Job: hold one end of a bicycle's rear axle, let it slide to tension the chain, and join two frame tubes. Datum: the axle's normal position, x forward, y up, in the part's middle plane.

1. Axle 9.5 mm in diameter, clamped between a locknut inside and a nut with a 20 mm flange outside. The inner faces of the two ends stand 120 mm apart.
2. At least 15 mm of axle travel along x with the flange fully seated. The wheel leaves rearward.
3. Lower tube: 18 mm outside, 15 mm bore, 9 degrees below x. Its square end is 50 mm from the axle.
4. Upper tube: 15 mm outside, 13 mm bore, 62 degrees above x. Its square end is 54 mm from the axle.
5. Both tubes lean 7 degrees inward and are welded on.
6. On the drive side, chain and freewheel fill the room up to 8 mm inside the inner face, within 37 mm of the axle.
7. Load: 1,640 N forward from the chain.

40,000 a year, for left and right.

Two tubes arrive at different angles and both lean inward, which would need awkward mitres on a flat plate. I forge the part in S355 steel with a ball at each tube, 18 and 15 mm in diameter. A square-cut tube seats on a ball at any lean and leaves a weld groove. Each ball tapers into the plate over 24 mm.

The plate is 5 mm thick and 28 mm high around the slot. The slot is 10 mm wide, so about 9 mm of steel stays above and below it for the nut's flange. Its round end is centred 9 mm ahead of the normal axle position and it opens at the rear edge, 24 mm behind. That gives about 22 mm of travel with the flange on flat metal.

The forging is symmetrical about its parting plane, so one die serves left and right. Draft is 7 degrees. The slot is forged 7 mm wide and milled to size, since the axle slides in it.

CAD program (CadQuery, mm):

```python
"""Track end."""

from math import asin, cos, pi, radians, sin, tan
import cadquery as cq

Z = cq.Vector(0, 0, 1)
STEEL_DRAFT = 7
BRACKET_Y = 410
BRACKET_DROP = 65
LEAN = 18
CHAINSTAY_D, SEATSTAY_D = 18, 15  # the lower and the upper tube, neither with a taper
STAY_JOINT = 548
CHAINSTAY_START = 45
SEATSTAY_START = 50
PLATE = 5
AXLE_SLOT = 10
SLOT_STOCK = 1.5
NOSE = 24  # from a ball's centre to the point of its taper; the stays' tapered tips are forged on this part


def rounded(*corners):
    """A closed outline through (x, y, corner radius) points."""
    points = [cq.Vector(x, y) for x, y, _ in corners]
    outline = cq.Workplane("XY")
    for k, (_, _, r) in enumerate(corners):
        at = points[k]
        a, b = ((points[j % len(points)] - at).normalized() for j in (k - 1, k + 1))
        half = a.getAngle(b) / 2
        start = at + a * (r / tan(half))
        middle = at + (a + b).normalized() * (r / sin(half) - r)
        end = at + b * (r / tan(half))
        outline = outline.lineTo(start.x, start.y) if k else outline.moveTo(start.x, start.y)
        outline = outline.threePointArc((middle.x, middle.y), (end.x, end.y))
    return outline.close()


def nose(at, way, d):
    """A ball that tapers down into a plate; a tube seats on it at any lean, and leaves a groove for the weld."""
    r = d / 2
    slope = asin(r / NOSE)
    middle = (pi / 2 - slope) / 2
    return (
        cq.Workplane(cq.Plane(origin=at, xDir=Z * -1, normal=way.cross(Z)))
        .moveTo(0, -NOSE)
        .lineTo(r * cos(slope), -r * sin(slope))
        .threePointArc((r * cos(middle), r * sin(middle)), (0, r))
        .close()
        .revolve(360, (0, 0, 0), (0, 1, 0))
    )


def end_plate(*outline):
    """A plate with draft to both sides of its parting plane, and rounded edges."""
    return (
        rounded(*outline)
        .extrude(PLATE / 2, taper=STEEL_DRAFT)
        .faces(">Z")
        .edges()
        .fillet(0.8)
        .mirror("XY", union=True)
    )


def track_end_forging():
    """x forward and y up from the axle; the slot opens rearward, and each stay has a nose."""
    lean = radians(LEAN)
    chainstay = cq.Vector(BRACKET_Y, -BRACKET_DROP).normalized()
    seatstay = cq.Vector(BRACKET_Y - STAY_JOINT * sin(lean), STAY_JOINT * cos(lean) - BRACKET_DROP).normalized()
    tips = [(chainstay, CHAINSTAY_START, CHAINSTAY_D), (seatstay, SEATSTAY_START, SEATSTAY_D)]
    lower, upper = (
        [(*(u * reach + Z.cross(u) * ((d / 2 - 2) * s)).toTuple()[:2], 2) for s in (-1, 1)]
        for u, reach, d in tips
    )
    slot = AXLE_SLOT / 2 - SLOT_STOCK
    body = end_plate(
        (-24, slot, 3), (12, slot, 3), (12, -slot, 3), (-24, -slot, 3),
        (-24, -14, 4), (24, -14, 20), *lower, (21, 10, 8), *upper, (-2, 14, 8), (-24, 14, 4),
    )
    for u, reach, d in tips:
        body = body.union(nose(u * reach, u, d))
    return body


SLOT_END, SLOT_MOUTH = 9, -32  # the round end, and a point outside the mouth


def slotted(forging, end, mouth):
    slot = (
        cq.Workplane("XY")
        .center((end + mouth) / 2, 0)
        .slot2D(end - mouth + AXLE_SLOT, AXLE_SLOT)
        .extrude(2 * PLATE, both=True)
    )
    return forging.cut(slot)


result = slotted(track_end_forging(), SLOT_END, SLOT_MOUTH)
```
